- Last gear and output shaft of a servo. Datum: the shaft's lower end; heights upward.
- Bearings: 4 x 13 x 5 from 0.2 to 5.2; 6 x 13 x 3.5 from 18.4 to 21.9. A 6 x 0.7 O-ring seals the shaft just above.
- Driving pinion: 10 teeth, module 0.5, 25 degrees, shift +0.7, 10.75 away, from 8.5 to 14.8.
- On that same axis: wheels of 15.87 diameter from 5.4 to 6.5, and 14.24 from 14.8 to 18.2.
- Housing round the shaft: floor at 8.3, bore 17.2 up to 10.5 and 17.8 above.
- Horn: standard 25-tooth, 5.9 spline with M3 screw, from 24.3 to 28.8.
- Magnet carrier: 2.02 shank, 2.2 long, pressed in from below.
- 4.9 N m at stall, plus 245 N sideways at the horn; 90 degrees each way.
- Make 1,500 a year.

Wheel and shaft are one piece, because 4.9 N m on a shaft this thin leaves no room for a joint. I use 16MnCr5: turned, hobbed, shaped, case-hardened, ground and blackened.

The centres give 43 teeth of module 0.5, so the wheel has 33. It is 16.8 mm across, which leaves 0.2 mm all round in the housing's narrower bore and 0.5 mm above it. The teeth take 4.9 / 0.00825 = 594 N over a face of 5.9 mm. A ring-shaped recess, 3.3 mm deep, lightens the wheel from below.

Two wheels pass close to the shaft. The neck below is 5.2 mm and clears its wheel by 0.21 mm; the 6.8 mm hub above clears by 0.23 mm, and by 0.18 mm at its fillet. Journals of 3.99 and 5.99 mm slip into the bearings.

The spline is shaped, because a 20 mm hob would run on by 2.6 mm, into the O-ring's track. The shaping cutter runs out into a round undercut of 5.2 mm. With the M3 hole inside, that is the weakest section that carries torque: 16 x 4,900 x 5.2 / (π x (5.2⁴ − 3⁴)) = 200 MPa in shear.

CAD program (CadQuery, mm):

```python
"""Output gear. z = 0 is the end of the stub that runs in the lower bearing."""

import math
import cadquery as cq


class Gear:
    def __init__(self, module, teeth, shift, addendum=1, thinning=0.01, angle=25):
        self.module, self.teeth, self.shift = module, teeth, shift
        self.addendum, self.thinning, self.angle = addendum, thinning, angle


LEAD_IN = 0.3
DECK = 22.4
OUTPUT_WHEEL = Gear(0.5, 33, -0.7)
OUTPUT_FACE = 5.9
SLIP = 0.01
OUTPUT_Z = 25.9
END_FLOAT = 0.1
SPLINE_TEETH, SPLINE_D, SPLINE_ROOT, SPLINE_LAND = 25, 5.9, 5.3, 0.15
SPLINE_TOP, SPLINE_CHAMFER = 46, 0.3
UNDERCUT_Z, UNDERCUT_D, UNDERCUT_R = 40.8, 5.2, 0.5  # the spline's cutter runs out into it, just below the horn
HORN_SCREW_D, HORN_THREAD = 3, 7
UPPER_BEARING, UPPER_BEARING_Z = (6, 13, 3.5), 35.6  # bore, outside, width
LOWER_BEARING = (4, 13, 5)
STUB_END, NECK_D, HUB_D, HUB_FILLET = 17.2, 5.2, 6.8, 0.4
WHEEL_RECESS_D, WHEEL_RECESS_WIDTH, WHEEL_RECESS, WHEEL_RECESS_R = 12, 3, 3.3, 0.5  # lightens the wheel from below
CARRIER_SHANK_D = 2
CARRIER_SEAT = 2.8
STUB_D, JOURNAL_D, HUB_TOP = LOWER_BEARING[0] - SLIP, UPPER_BEARING[0] - SLIP, UPPER_BEARING_Z - END_FLOAT


def polar(radius, degrees):
    return radius * math.cos(math.radians(degrees)), radius * math.sin(math.radians(degrees))


def tip_d(gear):
    return gear.module * (gear.teeth + 2 * gear.addendum + 2 * gear.shift)


def root_d(gear):
    return gear.module * (gear.teeth - 2.5 + 2 * gear.shift)


def flank(gear, root, tip):
    """One flank of the tooth on +X, as (radius, degrees) from root to tip: radial up to the base circle, then an involute."""
    angle, pitch_r = math.radians(gear.angle), gear.module * gear.teeth / 2
    base_r = pitch_r * math.cos(angle)
    thickness = gear.module * (math.pi / 2 + 2 * gear.shift * math.tan(angle)) - gear.thinning
    at_base = thickness / (2 * pitch_r) + math.tan(angle) - angle
    last = math.sqrt((tip / 2 / base_r) ** 2 - 1)
    rolls = [last * math.sqrt(k / 4) for k in range(5)]
    curve = [(base_r * math.hypot(1, t), math.degrees(at_base - t + math.atan(t))) for t in rolls]
    return [(root / 2, curve[0][1])] + curve


def toothed(gear, z):
    """The outline of a spur gear at height z, with a tooth on +X."""
    root, tip = root_d(gear), tip_d(gear)
    points, pitch = flank(gear, root, tip), 360 / gear.teeth
    outline = cq.Workplane("XY").workplane(offset=z).moveTo(*polar(root / 2, -points[0][1]))
    for k in range(gear.teeth):
        rise = [polar(r, k * pitch - a) for r, a in points]
        fall = [polar(r, k * pitch + a) for r, a in reversed(points)]
        outline = (
            outline.lineTo(*rise[1])
            .spline(rise[2:], includeCurrent=True)
            .threePointArc(polar(tip / 2, k * pitch), fall[0])
            .spline(fall[1:-1], includeCurrent=True)
            .lineTo(*fall[-1])
            .threePointArc(polar(root / 2, (k + 0.5) * pitch), polar(root / 2, (k + 1) * pitch - points[0][1]))
        )
    return outline.close()


def spline_points():
    """Straight flanks between equal lands at tip and root."""
    pitch, points = 360 / SPLINE_TEETH, []
    for k in range(2 * SPLINE_TEETH):
        d = SPLINE_ROOT if k % 2 else SPLINE_D
        points += [polar(d / 2, k * pitch / 2 + side * math.degrees(SPLINE_LAND / d)) for side in (-1, 1)]
    return points


neck, teeth, hub, undercut, top = (z - STUB_END for z in (DECK, OUTPUT_Z, HUB_TOP, UNDERCUT_Z, SPLINE_TOP))

# spline
spline = (
    cq.Workplane("XY")
    .workplane(offset=undercut)
    .circle(JOURNAL_D / 2)
    .extrude(top - undercut)
    .faces(">Z")
    .chamfer(SPLINE_CHAMFER)
    .intersect(cq.Workplane("XY").polyline(spline_points()).close().extrude(top))
)

# stub, neck, hub and journal
gear = cq.Workplane("XY").circle(STUB_D / 2).extrude(neck).faces("<Z").chamfer(LEAD_IN)
for d, start, end in ((NECK_D, neck, teeth), (HUB_D, teeth, hub), (JOURNAL_D, hub, undercut)):
    gear = gear.union(cq.Workplane("XY").workplane(offset=start).circle(d / 2).extrude(end - start))
groove = (
    cq.Workplane("XZ")
    .moveTo(UNDERCUT_D / 2 + UNDERCUT_R, undercut)
    .circle(UNDERCUT_R)
    .revolve(360, (0, 0, 0), (0, 1, 0))
)
gear = gear.union(spline).cut(groove)

# wheel
gear = gear.union(toothed(OUTPUT_WHEEL, teeth).extrude(OUTPUT_FACE))
for d, z in ((NECK_D, teeth), (HUB_D, teeth + OUTPUT_FACE)):
    gear = (
        gear.edges("%CIRCLE")
        .filter(lambda e: abs(e.radius() - d / 2) < 1e-5 and abs(e.Center().z - z) < 1e-5)
        .fillet(HUB_FILLET)
    )
recess = (
    cq.Workplane("XY")
    .workplane(offset=teeth)
    .circle(WHEEL_RECESS_D / 2)
    .circle(WHEEL_RECESS_D / 2 - WHEEL_RECESS_WIDTH)
    .extrude(WHEEL_RECESS, both=True)
    .faces(">Z")
    .fillet(WHEEL_RECESS_R)
)
gear = gear.cut(recess)

# seat of the magnet carrier, thread of the horn screw
result = (
    gear.faces("<Z")
    .workplane(origin=(0, 0, 0))
    .cskHole(CARRIER_SHANK_D, CARRIER_SHANK_D + LEAD_IN, 90, CARRIER_SEAT)
    .faces(">Z")
    .workplane(origin=(0, 0, 0))
    .hole(HORN_SCREW_D, HORN_THREAD)
)
```
